- Outer half of the left arm's cover on a waitress-shaped robot. A steel tube inside carries all the load.
- Datum: where the upper arm's and the forearm's tube axes cross. The joint with the inner half lies in their plane.
- Tube: 30 mm diameter, 291 up to the shoulder, 165 forward to the wrist, bend radius 60.
- Two ABS webs, 12 thick and centred on the joint, back its front and rear seams from shoulder to wrist. They are glued to the tube and to both halves.
- Outline shared with the inner half: from 62 ahead to 58 behind at 286 up; 47 ahead to 50 behind at 156 up; forearm from 28 above to 32 below at 155 ahead; fingertips 348 ahead.
- Two steel lugs, 18 long and 15 thick, centred on the joint, leave the hand upward at 202 and 282 ahead.
- A 3 mm lead runs up to 22 outboard of the joint. It leaves outward for a button 254 ahead and 46 below, through an opening that passes a 13 mm plug.
- A rack plate stands 55 outboard.
- Knocks and wiping; 300 a year.

Since the tube takes the load, this is only a skin, and it can be thin. I vacuum form it in ABS with a 3 mm wall over a one-sided tool. With 1.5° of draft its sides come off straight outward from the joint. The two flat ends, 10 mm high at the fingertips and 8 mm at the shoulder, would have no draft if they stood square to the joint, and would drag on the tool. So they lean inward by 1.5° too, which is 0.2 to 0.3 mm at their tops. They lean from the joint, where the outline still meets the inner half's.

The shell rises 45 mm over the joint at the upper arm, 31 mm at its slimmest near the wrist and 36 mm over the hand. So the lead at 22 mm passes inside everywhere, and the hand stays about 19 mm off the rack plate.

Half of each lug's thickness, 7.5 mm, lies on this side. A 40 mm cutter notches the upper edge 8.5 mm deep at both lugs, which leaves 1 mm beside the steel. The lead's hole is 14 mm, 254 ahead and just below the forearm's axis, so the plug goes through and the lead drops to the button. The outside is painted together with the rest of the arm.

The model, in CadQuery:

```python
"""Left outer arm. x runs to the rear, y up and z outward from the joint; the tube axes cross at (25, 914, 0)."""

import math
import cadquery as cq

SIDES = (-1, 1)                                    # left, right
SEAM = 0.18
WALL = 3
FINGERTIP = 0.85               # share of the wall at the hand's blunt end
DRAFT, RISER = 1.5, 5          # the arches start RISER under the parting, and the forming tool reaches 1 less
ARM = ((11, 1274, 35, 1274, 8, 2), (-7, 1267, 53, 1267, 21, 2), (-26, 1246, 72, 1246, 36, 2.1), (-37, 1200, 83, 1200, 45, 2.2),
       (-31, 1135, 79, 1135, 45, 2.2), (-22, 1070, 75, 1070, 44, 2.2), (-17, 1010, 71, 1005, 43, 2.2),
       (-18, 977, 67, 945, 42, 2.2), (-25, 962, 52, 892, 41, 2.2), (-40, 953, 0, 875, 40, 2.2),
       (-75, 947, -70, 876, 37, 2.2), (-130, 942, -130, 882, 33, 2.2), (-180, 941, -180, 888, 31, 2.3),
       (-235, 942, -235, 891, 36, 2.5), (-280, 942, -280, 894, 36, 2.5), (-308, 937, -308, 903, 27, 2.3),
       (-323, 929, -323, 913, 10, 2))
SECTIONS = 56
NOTCH_D, NOTCH_Z, NOTCH_HIGH = 40, 953, 8.5
HAND_PORT_D, HAND_PORT_Z = 14, 910                                     # passes the plug of the button's lead
TRAYS = ((-253, 956), (-283, 785), (-321, 632))           # middle x and underside of each of the rack's trays; the first places the lugs
TRAY_HOLES = (-50, 122)
POST_PITCH = 80
RAIL_X = TRAYS[0][0] + sum(TRAY_HOLES) / 2
POSTS = [RAIL_X + s * POST_PITCH / 2 for s in SIDES]
BUTTON_X = -229


def running(steps):
    """The distance run at the start and after each step."""
    run = [0]
    for step in steps:
        run.append(run[-1] + step)
    return run


def span(run, s):
    """Index of the step in which the distance s falls."""
    return min(sum(r <= s for r in run), len(run) - 1) - 1


def fair(rows, count):
    """So many rows at even steps on a smooth curve through the given ones."""
    steps = [math.dist(a[:5], b[:5]) for a, b in zip(rows, rows[1:])]
    rates = [[(v - u) / h for u, v in zip(a, b)] for a, b, h in zip(rows, rows[1:], steps)]
    slopes = [rates[0], *([(p * k + q * h) / (h + k) if p and q else 0 for p, q in zip(a, b)] for a, b, h, k in zip(rates, rates[1:], steps, steps[1:])), rates[-1]]
    run, out = running(steps), []
    for i in range(count):
        s = run[-1] * i / (count - 1)
        k = span(run, s)
        t, h = (s - run[k]) / steps[k], steps[k]
        out.append([(1 + 2 * t) * (1 - t) ** 2 * a + t * (1 - t) ** 2 * h * p + t * t * (3 - 2 * t) * b + t * t * (t - 1) * h * q
                    for a, b, p, q in zip(rows[k], rows[k + 1], slopes[k], slopes[k + 1])])
    return out


def arch(ax, ay, bx, by, high, full, count=16, fine=240):
    """Evenly spaced points of a drafted arch from a to b, high over the parting plane."""
    half, high = math.hypot(ax - bx, ay - by) / 2, high + RISER
    lean = min(math.tan(math.radians(DRAFT)) * high / half, 0.3)
    curve = []
    for k in range(fine + 1):
        across, rise = math.cos(k * math.pi / fine), math.sin(k * math.pi / fine) ** (2 / full) if 0 < k < fine else 0
        curve.append((math.copysign(abs(across) ** (2 / full), across) * (1 - lean * rise), high * rise))
    run = running(math.hypot((b[0] - a[0]) * half, b[1] - a[1]) for a, b in zip(curve, curve[1:]))
    points = []
    for k in range(count + 1):
        s = run[-1] * k / count
        i = span(run, s)
        u, z = (a + (b - a) * (s - run[i]) / (run[i + 1] - run[i]) for a, b in zip(curve[i], curve[i + 1]))
        points.append(cq.Vector((ax + bx + u * (ax - bx)) / 2, (ay + by + u * (ay - by)) / 2, z - RISER))
    return points


def hull(inset=0):
    """Half an arm, lofted over its parting plane z = 0. With inset: the room inside a wall so thick, which is also the forming tool."""
    net, wires = [arch(*row) for row in fair(ARM, SECTIONS)], []
    for i, line in enumerate(net):
        before, after, last = net[max(i - 1, 0)], net[min(i + 1, len(net) - 1)], len(line) - 1
        normals = [(after[j] - before[j]).cross(line[min(j + 1, last)] - line[max(j - 1, 0)]) for j in range(last + 1)]
        normals = [cq.Vector(n.x, n.y, n.z * (0 < j < last)).normalized() for j, n in enumerate(normals)]
        outward = math.copysign(1, normals[0].dot(line[0] - line[-1]) + normals[last // 2].z)
        line = [p - n * (outward * inset) for p, n in zip(line, normals)]
        if i in (0, len(net) - 1):          # flat ends, which lean inward from the parting by the draft
            corner, square = net[i][0], (net[i][-1] - net[i][0]).cross(cq.Vector(0, 0, 1)).normalized()
            inward = square * math.copysign(1, square.dot(before[0] + after[0] - corner * 2))
            wall = inset * (FINGERTIP if i else 1)
            line = [p + inward * (wall + math.tan(math.radians(DRAFT)) * p.z - (p - corner).dot(inward)) for p in line]
        wires.append(cq.Wire.assembleEdges([
            cq.Edge.makeSpline(line, parameters=list(range(last + 1))),
            cq.Edge.makeLine(line[-1], line[0]),
        ]))
    base = 1 - RISER if inset else SEAM / 2
    above = cq.Workplane("XY", origin=(0, 0, base)).box(2000, 4000, 200, centered=(True, True, False))
    return cq.Workplane(obj=cq.Solid.makeLoft(wires)).intersect(above)


shell = hull().cut(hull(WALL))

# the rack bar's lugs come out here
notches = cq.Workplane("XY").pushPoints([(x, NOTCH_Z) for x in POSTS]).circle(NOTCH_D / 2).extrude(NOTCH_HIGH)
hand_port = cq.Workplane("XY").center(BUTTON_X, HAND_PORT_Z).circle(HAND_PORT_D / 2).extrude(60)

result = shell.cut(notches).cut(hand_port)
```
